Three joints of a linkage inside a vacuum valve are to share one pin. In each, a 6 mm stainless plate swings between two 4 mm stainless cheeks, with 0.2 mm of play on either side.

- Eyes: 8 mm in all pieces, reamed.
- Width over the cheeks: 14.4 mm.
- The pin must stay in place in any position, and come out for service from either side.
- Room: 13 mm to each side of the joint's middle.
- Motion: up to about 160° and back at each stroke.
- Load: light in normal use; 5.9 kN across the joint if the mechanism is forced while jammed.
- Ultra-high vacuum, no grease, baked at 150 °C.
- Number: 2,400 a year.

Stainless on stainless seizes in vacuum without grease, so the pin is bronze. CuAl10 is the strong kind, which the jammed case needs: half of 5.9 kN on a 3.7 mm arm bends the pin with 10.9 N·m, or about 220 MPa. That is near the alloy's yield, so a forced joint has to be proved by test.

The pin is turned at 7.92 mm and floats in all its eyes with 0.08 mm of play. It can turn in any of them, which spreads the wear.

Both ends are alike. Each has a groove, 6 mm at the root and 0.75 mm wide, for a standard DIN 6799 clip; the grooves begin right at the cheeks' outer faces. With a clip at each end, the pin can be drawn out to either side. Beyond the grooves it ends with a 0.4 mm chamfer, 19.2 mm long in all.

The part in build123d (millimetres):

```python
"""Link pin."""

from build123d import *

CLIP_GROOVE = 0.75
CLIP_D = 6
LINK_PIN_D = 8
LUG_T = 6
LINK_T = 4
FORK_GAP = LUG_T + 0.4
FORK_W = FORK_GAP + 2 * LINK_T


def half_section(*corners):
    """The section that is revolved about z, from corners (diameter, z) or (diameter, z, chamfer)."""
    with BuildSketch(Plane.XZ) as sketch:
        Polygon(*[(d / 2, z) for d, z, *_ in corners], align=None)
        for d, z, size in (c for c in corners if len(c) == 3):
            chamfer(sketch.vertices().sort_by_distance((d / 2, z))[0], size)
    return sketch.sketch


def clip_groove(d, root, z):
    """Corners of a DIN 6799 groove that begins at z."""
    return [(d, z), (root, z), (root, z + CLIP_GROOVE), (d, z + CLIP_GROOVE)]


PIN_SHANK = LINK_PIN_D - 0.08
PIN_END = [*clip_groove(PIN_SHANK, CLIP_D, FORK_W / 2), (PIN_SHANK, FORK_W / 2 + 2.4, 0.4), (0, FORK_W / 2 + 2.4)]
PIN_SECTION = half_section(*[(d, -z, *rest) for d, z, *rest in reversed(PIN_END)], *PIN_END)
section = PIN_SECTION

with BuildPart() as piece:
    revolve(section, Axis.Z)

result = piece.part
```
